- A sheet-metal front panel slides between two welded posts. This piece fills the gap on one side, so that tightening the screws doesn't pull the panel out of shape.
- Gap: 1 mm nominal; it varies with the welding of the posts.
- Datum: the middle one of three M5 screws. The others are 260 mm above and below it, and all three pass through the piece into the post.
- The panel's side flange is flat from 16 mm in front of the screw line to 15 mm behind it, and 603 mm high.
- It must go in after the panel is in place, and not show from the front.
- Indoors; 40 a year.

The gap is long and thin, and three screws clamp across it. One strip over all three is quicker to fit than loose washers, which would drop while the panel is being held.

It is laser-cut from 1 mm DC01, 24 mm wide and 560 mm long. The width stays on the flat of the flange, clear of the bend, and its front edge sits 7 mm back from the panel's face. The length runs 20 mm past the outer screws.

The three holes are 6.6 mm for M5 screws. That 1.6 mm of play lets the strip line up with posts that are slightly off. Where a welded frame comes out wider or narrower, the same outline can be cut from another gauge. Zinc plating is enough indoors and adds hardly any thickness, which paint would.

The model, in CadQuery:

```python
"""Packer."""

import cadquery as cq

CLEARANCE = {3: 3.4, 4: 4.5, 5: 5.5, 6: 6.6, 8: 9}
FASCIA_SCREW_Z = (1000, 1260, 1520)
PACKER = (24, 560, 1)

result = (
    cq.Workplane("XY")
    .box(*PACKER, centered=(True, True, False))
    .pushPoints([(0, z - FASCIA_SCREW_Z[1]) for z in FASCIA_SCREW_Z])
    .circle(CLEARANCE[6] / 2)
    .cutThruAll()
)
```
